- Carries a bare sensing electrode in a metal housing on a satellite, and keeps the two apart electrically. The currents are tiny, so leakage matters more than strength.
- Two a year: one under a stainless pin of 25 g, 78 tall, with a foot 8 across; one under a collector with a foot 10 across. Each foot has an M3 thread on its axis.
- The housing has a round well, 16.3 across and 16 deep, with a flat rim. Datum: that rim.
- The electrode's lead ends in a tag 6 across, in the well. The tag's tail reaches 7 mm from the centre of its hole. It needs 8 mm of depth, and must touch the electrode's metal.
- The part is glued in. Shaking: 15 g.

One M3 screw does two jobs here: from below it clamps the lead's tag, passes through the insulator and pulls the electrode down, so screw and electrode are the lead's path. The part is therefore a plain bush with a 3.4 bore.

Its body is 16 across and 8 long. That fills half the well and leaves the other half for tag and lead, and 6.3 mm of laminate separates the screw from the housing. A flange 20 across and 2 thick sits on the rim and sets the height. It also makes the surface path from electrode to metal longer: 5 mm across the top from the larger foot, and 2 mm down. Underneath, the path is much shorter: a tail left flat on the laminate ends 8.15 - 7 = 1.15 mm from the well's wall, with only 0.5 mm of face and 0.7 mm of chamfer between them. So the tail must be bent straight down beside the screw's head before the part is glued in. It then hangs 4 mm into the free half of the well, and the path from the tag's round edge is 4.5 + 0.7 = 5.2 mm.

The pin pulls sideways with only 0.025 × 147 = 3.7 N, so phenolic laminate is strong enough, and it takes glue well. It is turned from rod in two chuckings, with a small chamfer to find the well.

The model, in OpenSCAD:

```openscad
// Electrode insulator. Carries the Langmuir pin or the trap's collector on one screw, which also holds the lead's tag.

$fn = 96;

clear_m3 = 3.4;
lead_in = 0.5;
insulator = [16, 8];         // diameter, length
insulator_flange = [20, 2];  // diameter, thickness

d = insulator[0];
length = insulator[1];
flange = insulator_flange[0];
t = insulator_flange[1];
bore = clear_m3 / 2;

// A body of revolution about z, from (radius, z) corners.
module turn(profile) {
    rotate_extrude() polygon(profile);
}

turn([
    [bore, -length],
    [d / 2 - lead_in, -length],
    [d / 2, lead_in - length],
    [d / 2, 0],
    [flange / 2, 0],
    [flange / 2, t],
    [bore, t]
]);
```
